- A glowing engine pod on the right rear deck of a toy car, with a jet outlet at its tail.
- Datum: x from the pod's own middle (positive toward the car's centre), y from the car's nose, z from the ground.
- Deck: flat at z = 50, 1.3 mm thick, from y = 125 to 174. Room across: x = ±13.5.
- In the deck at x = 0: a 3 mm LED at y = 133.5 whose tip reaches z = 52.9; a 2.5 mm screw hole at y = 140.5, for a 2.3 × 8 tapping screw from below; a 2.1 mm hole at y = 158.
- On top, at z = 62, a fin up to 9.4 mm wide stands on 2 mm pegs, 2 mm deep, at y = 147 and 151.5. Its tip is at y = 177.7, z = 76.
- The driver's helmet ahead reaches back to y = 128.6 at z = 67, and flies upward.
- The fin gets knocked. 100,000 a year.

The whole pod has to glow from one LED, so I mould it in translucent ABS with a thin wall of 1.1 mm. It is a hollow hood, open below, and the LED stands inside.

The front slopes back from the deck to y = 132.6 at the top, which keeps it clear of the helmet. A panel is sunk into that slope, with its own wall behind it. At the rear a shroud runs back to y = 170 over a nozzle. Left solid, the shroud would be far thicker than 1.1 mm: some 4 mm at its sides and end, which would sink, cool slowly and glow dimly. So I keep the nozzle in to x = ±7 and y = 166.8, with its hollow ending at y = 165.6, and hollow the shroud round it from below. That leaves walls of about 1.2 mm, and under 2 mm where they meet.

Two slots in each flank and an arched opening in the inner one would normally need side cores. I run them all down to the bottom edge, so the two mould halves form them.

Knocks on the fin go into a 4.6 mm boss at y = 140.5, in which the screw bites nearly 7 mm. A 2 mm peg at y = 158 stops the pod from turning. Alone it would be too weak: it hangs 11 mm from the roof to the deck, and at 40 MPa in the ABS it would bear only 4 N, which is 2 N sideways at the fin's tip, beyond what the screw's grip holds. So a 0.8 mm cross rib joins the peg to both sides of the tail, from the roof down to the deck; the peg then bears some 50 N, or over 20 N at the fin's tip. The rib is thinner than the walls, so the light still reaches the jet through it, somewhat dimmed. Two 2.1 mm holes on top take the fin.

CAD program (FreeCAD, mm):

```python
"""Right pod."""

import math
import FreeCAD as App
import Part
from FreeCAD import Vector

BOW = "bow"  # marks a point of an outline that the edge curves through
DRAFT = 0.7
LEAD_IN = 0.3
PILOT = 1.8
BOSS = 4.6
PEG, PEG_HOLE = 2.0, 2.1  # of bonded trim
REAR_DECK = 50
POD_FRONT = 125.8
POD_REAR = 156
POD_TOP = 62
POD_HALF = 11.4
POD_WALL = 1.1  # thin, to pass the light
SHROUD_LIP, SHROUD_END, NOZZLE_HALF, NOZZLE_END = 57.2, 170, 7, 166.8
SHROUD_WALL = 1.2
POD_SCREW_Y = 140.5
POD_TAB_Y = 158
FIN_PEGS = [(0, 147), (0, 151.5)]


def spot(axis, level, u, v):
    """A point of a sketch that is drawn square to an axis: (y, z), (x, z) or (x, y)."""
    return Vector(*{"x": (level, u, v), "y": (u, level, v), "z": (u, v, level)}[axis])


def edges_of(points, level=0, axis="z"):
    """The edges of a closed outline: lines, and arcs through a BOW point."""
    edges, run = [], []
    for p in [*points, points[0]]:
        run.append(spot(axis, level, p[0], p[1]))
        if len(p) == 2 and len(run) > 1:
            curve = Part.LineSegment(*run) if len(run) == 2 else Part.Arc(*run)
            edges.append(curve.toShape())
            run = run[-1:]
    return edges


def sketch(points, level=0, axis="z"):
    return Part.Face(Part.Wire(edges_of(points, level, axis)))


def inset(points, by):
    """A closed outline, moved inward."""
    after = [*points[1:], points[0]]
    turn = math.copysign(1, sum(p[0] * q[1] - q[0] * p[1] for p, q in zip(points, after)))
    normals = [Vector(p[1] - q[1], q[0] - p[0], 0).normalize() * turn for p, q in zip(points, after)]
    steps = [(m + n) * (by / (1 + m.dot(n))) for m, n in zip([normals[-1], *normals], normals)]
    return [(p[0] + s.x, p[1] + s.y, *p[2:]) for p, s in zip(points, steps)]


def whole(half):
    """An outline from its left half."""
    return [*half, *((-p[0], *p[1:]) for p in half[::-1] if p[0])]


def box(u0, u1, v0, v1):
    return [(u0, v0), (u1, v0), (u1, v1), (u0, v1)]


def blend(low, high, axis="z"):
    """A ruled loft between two sections (outline, level); flat sides stay planes."""
    faces = [sketch(*low, axis), sketch(*high, axis)]
    for a, b in zip(edges_of(*low, axis), edges_of(*high, axis)):
        p, q = [v.Point for v in a.Vertexes]
        s, r = [v.Point for v in b.Vertexes]
        flat = isinstance(a.Curve, Part.Line) and abs((q - p).cross(s - p).normalize().dot(r - p)) < 1e-8
        faces.append(Part.Face(Part.makePolygon([p, q, r, s, p])) if flat else Part.makeRuledSurface(a, b))
    return Part.makeSolid(Part.makeShell(faces))


def pad(points, start, end, axis="z", draft=0):
    """An extrusion that narrows by its draft from start to end."""
    if draft:
        return blend((points, start), (inset(points, abs(end - start) * math.tan(math.radians(draft))), end), axis)
    return sketch(points, start, axis).extrude(spot(axis, end - start, 0, 0))


def upright(points, low=20, high=70):
    return pad(points, low, high)


def pod_block(by=0):
    low = REAR_DECK - 2 * by
    lip, foot = (POD_REAR - 0.25, POD_REAR - 0.1) if by else (POD_REAR, POD_REAR - 0.2)  # the core draws both faces of the rear wall
    side = inset([(POD_FRONT - 1.6, REAR_DECK - 3), (132.6, POD_TOP), (153, POD_TOP), (lip, SHROUD_LIP + 0.4), (foot, REAR_DECK - 3)], by)
    front = inset(whole([(POD_HALF + 0.5, REAR_DECK - 3), (9, 59.8), (6.6, POD_TOP)]), by)
    slant = 1.25 * by
    corner = blend(
        (whole([(10.2 - slant, 124), (14 - slant, 129), (14, 160)]), REAR_DECK - 3),
        (whole([(3.4 - slant, 129), (9.6 - slant, 137.2), (14, 160)]), POD_TOP + 1),
    )
    block = pad(side, -15, 15, "x").common(pad(front, 120, 165, "y"))
    return block.common(corner).common(upright(box(-20, 20, POD_FRONT + 0.5, 170), low, 70))


def shroud(w, by=0):
    return whole([(w - by, SHROUD_LIP), (w - 1.7 - 0.7 * by, 60.4 - 0.75 * by, BOW), (4.6, POD_TOP - 0.1 - by)])


nozzle = whole([(4.4, REAR_DECK + 0.2), (6.1, 50.9, BOW), (6.8, 52.6), (NOZZLE_HALF, SHROUD_LIP), (NOZZLE_HALF - 1, SHROUD_LIP + 1)])

pod = pod_block()
ends = pad([(148, 56), (SHROUD_END + 0.3, 56), (SHROUD_END - 1.3, 63), (148, 63)], -15, 15, "x")
pod = pod.fuse(blend((shroud(8.9), 149), (shroud(10.2), 171), "y").common(ends)).removeSplitter()
ends = [(153, 52.4), (NOZZLE_END - 1.5, 52.4), (NOZZLE_END - 1.45, REAR_DECK), (NOZZLE_END - 0.2, REAR_DECK), (NOZZLE_END, SHROUD_LIP), (NOZZLE_END, 60), (153, 60)]
pod = pod.fuse(pad(nozzle, 152, 170, "y").common(pad(ends, -9, 9, "x"))).removeSplitter()
backing = pad([(POD_FRONT - 5, 47), (POD_FRONT + 0.9, 47), (134.3, 60.6), (134.3, 64), (POD_FRONT - 5, 64)], -6.1, 6.1, "x")  # of the front panel
pod = pod.cut(pod_block(POD_WALL).cut(backing))
room = whole([(5.9, 48), (5.7, 60), (5, POD_TOP - 1.4)])
ends = pad([(149, 47), (NOZZLE_END - 1.1, 47), (NOZZLE_END - 1.3, 63), (149, 63)], -9, 9, "x")
pod = pod.cut(pad(room, 150, 170, "y").common(ends))

# The shroud is hollowed from below; the nozzle's walls and the block's rear wall run up through the hollow to the roof
ends = pad([(150, 56), (SHROUD_END + 0.3 - SHROUD_WALL, 56), (SHROUD_END - 1.3 - SHROUD_WALL, 63), (150, 63)], -15, 15, "x")
hollow = blend((shroud(8.9, SHROUD_WALL), 149), (shroud(10.2, SHROUD_WALL), 171), "y").common(ends)
walls = whole([(12, POD_REAR - 1.5), (12, POD_REAR + 0.1), (NOZZLE_HALF, POD_REAR + 0.1), (NOZZLE_HALF, NOZZLE_END)])
pod = pod.cut(hollow.cut(pad(walls, SHROUD_LIP, POD_TOP, draft=-DRAFT))).removeSplitter()

# Front panel, flank slots, and the arched opening of the inner flank
panel = pad([(POD_FRONT - 5, 51), (POD_FRONT + 1.6, 51), (131, 57.4), (131.1, 64), (POD_FRONT - 5, 64)], -6, 6, "x")
panel = panel.common(blend((box(-5.2, 5.2, 120, 135), 50), (box(-5.4, 5.4, 120, 135), 65)))
pod = pod.cut(panel.common(upright(whole([(5.1, 120), (5.1, 126.2), (4, 131.2)]))))
for y in (140.5, 147):
    slot = [(y - 0.8, 49), (y - 0.7, 54.2), (y, 54.9, BOW), (y + 0.7, 54.2), (y + 0.8, 49)]
    for side in (-1, 1):
        pod = pod.cut(pad(slot, 8 * side, 14 * side, "x"))
pod = pod.cut(pad([(149.4, 49), (149.5, 53), (151.7, 55.2, BOW), (153.9, 53), (154, 49)], 7, 14, "x"))

# Screw boss, locating peg and the holes for the fin
spread = math.tan(math.radians(DRAFT))
length = POD_TOP - 0.6 - REAR_DECK
foot = Vector(0, POD_SCREW_Y, REAR_DECK)
pod = pod.fuse(Part.makeCone(BOSS / 2, BOSS / 2 + length * spread, length, foot)).removeSplitter()
mouth = Part.makeCone(PILOT / 2 + LEAD_IN, PILOT / 2, LEAD_IN, foot)
bore = Part.makeCylinder(PILOT / 2, POD_TOP - 1.3 - REAR_DECK - LEAD_IN, foot + Vector(0, 0, LEAD_IN))
pod = pod.cut(mouth.fuse(bore))

tip = Vector(0, POD_TAB_Y, REAR_DECK - 1.6)
length = POD_TOP - 0.6 - tip.z
peg = Part.makeCone(PEG / 2 - LEAD_IN, PEG / 2, LEAD_IN, tip)
peg = peg.fuse(Part.makeCone(PEG / 2, PEG / 2 + length * spread, length - LEAD_IN, tip + Vector(0, 0, LEAD_IN)))
pod = pod.fuse(peg).removeSplitter()
rib = pad(box(-6, 6, POD_TAB_Y - 0.4, POD_TAB_Y + 0.4), REAR_DECK, POD_TOP - 1, draft=-0.5)  # cross rib: holds the peg down to the deck
pod = pod.fuse(rib).removeSplitter()
for x, y in FIN_PEGS:
    pod = pod.cut(Part.makeCylinder(PEG_HOLE / 2, 3, Vector(x, y, POD_TOP - 2)))

result = pod.removeSplitter()
Part.show(result)
```
